In a steering servo's gear train, this pinion passes the motor's first reduction on to the second gear. Datum: its lower end, z up.

- It turns at up to 5,950 rpm on a fixed, hardened pin of 1.97 mm, standing on the pin's collar at z = 0.
- A steel wheel 0.8 mm thick, z 0.1 to 0.9, has to be fixed on it and drive it without slip. The wheel's hole can be cut to suit.
- It drives a wheel of 53 teeth, module 0.3, no shift, z 1.2 to 2.2, axis 10 mm away, ratio 53:13. Tangential load at stall: 32 N, reversing.
- Another gear on the same pin stands on its top at z 2.5 and turns at a different speed.
- The output wheel, radius 8.8, axis 11 mm away, passes over it with its underside at z 2.5.

Greased, closed housing; 3,000 a year.

On a 1 mm face, 32 N gives some 1,470 MPa on the flanks, which calls for hardened steel: 16MnCr5, turned, reamed, hobbed and case-hardened. The bore is 2 mm, reamed before hardening, and the 0.03 mm of play on the pin allows for distortion.

Thirteen teeth of module 0.3 would be undercut and would fall 0.1 mm short of the 10 mm centres. A profile shift of +0.35 cures both.

The wheel is driven by the teeth themselves. Over the lowest 0.9 mm their tips are turned down to 4.1 mm, and this toothed stub is pressed into a matching hole up to the shoulder. There is 0.68 mm of metal between bore and tooth roots, too little for a key.

The tooth tips reach 0.15 mm under the output wheel's rim. So the teeth end at 2.3 mm, and a plain nose of 3.1 mm diameter carries the gear above over the last 0.2 mm.

The part in CadQuery (millimetres):

```python
"""First pinion."""

import math
import cadquery as cq

LEAD_IN = 0.3
FIRST_PINION = (0.3, 13, 0.35)
BACKLASH = 0.015  # off each tooth
WELL_Z = 17.4
GEAR_GAP = 0.3
NOSE_L = 0.2
FIRST_FACE = 0.8
SECOND_FACE = 1
FIRST_Z = WELL_Z + 0.2
SECOND_Z = FIRST_Z + FIRST_FACE + GEAR_GAP
OUTPUT_Z = SECOND_Z + SECOND_FACE + GEAR_GAP
FIRST_STUB, NOSE_D = 0.9, 3.1  # the pinion stands on its stub and carries the gear above on its nose
FIRST_PINION_Z = FIRST_Z + FIRST_FACE - FIRST_STUB
PIN_BORE = 2


def polar(r, degrees):
    return r * math.cos(math.radians(degrees)), r * math.sin(math.radians(degrees))


def turned(profile):
    """A solid of revolution about z from (radius, z) corners."""
    return cq.Workplane("XZ").polyline(profile).close().revolve(360, (0, 0), (0, 1))


def tip_d(gear):
    module, teeth, shift = gear
    return module * (teeth + 2 + 2 * shift)


def root_d(gear):
    module, teeth, shift = gear
    return module * (teeth - 2.5 + 2 * shift)


def stub_d(gear):
    """Where a pinion goes into its wheel, its tips are turned down to this, which leaves a shoulder."""
    return round(tip_d(gear) - 2 * gear[0], 1)


def tooth_corners(gear, thinning=BACKLASH):
    """One involute flank from root to tip, as (radius, degrees from the tooth's middle)."""
    module, teeth, shift = gear
    pressure = math.radians(20)
    base, top, foot = module * teeth / 2 * math.cos(pressure), tip_d(gear) / 2, root_d(gear) / 2
    thick = module * (math.pi / 2 + 2 * shift * math.tan(pressure)) - thinning

    def half(r):
        roll = math.acos(min(base / r, 1))
        return math.degrees(thick / (module * teeth) + math.tan(pressure) - pressure - math.tan(roll) + roll)

    start = base if base > foot + 0.02 else foot
    radii = [foot] * (start > foot) + [start + (top - start) * k for k in (0, 0.15, 0.4, 0.7, 1)]
    return [(r, half(r)) for r in radii]


def toothed(gear):
    """The outline of a spur gear, with a tooth on +x."""
    flank, pitch = tooth_corners(gear), 360 / gear[1]
    (foot, wide), (top, narrow) = flank[0], flank[-1]
    outline = cq.Workplane("XY").moveTo(*polar(foot, -wide))
    for at in (k * pitch for k in range(gear[1])):
        rising = [polar(r, at - half) for r, half in flank]
        falling = [polar(r, at + half) for r, half in reversed(flank)]
        if len(flank) > 5:
            outline = outline.lineTo(*rising[1])
        outline = (
            outline.spline(rising[-4:], includeCurrent=True)
            .threePointArc(polar(top, at), polar(top, at + narrow))
            .spline(falling[1:5], includeCurrent=True)
        )
        if len(flank) > 5:
            outline = outline.lineTo(*falling[-1])
        outline = outline.threePointArc(polar(foot, at + pitch / 2), polar(foot, at + pitch - wide))
    return outline.close()


FIRST_PINION_L = OUTPUT_Z - FIRST_PINION_Z
gear = FIRST_PINION
length = FIRST_PINION_L
stub = FIRST_STUB
nose = NOSE_L
neck = stub_d(gear) / 2

result = (
    toothed(gear)
    .extrude(length - nose)
    .cut(turned([(neck - LEAD_IN, 0), (neck, LEAD_IN), (neck, stub), (tip_d(gear), stub), (tip_d(gear), 0)]))
    .union(cq.Workplane("XY").circle(NOSE_D / 2).extrude(length))
    .faces(">Z")
    .workplane(origin=(0, 0, 0))
    .hole(PIN_BORE)
)
```
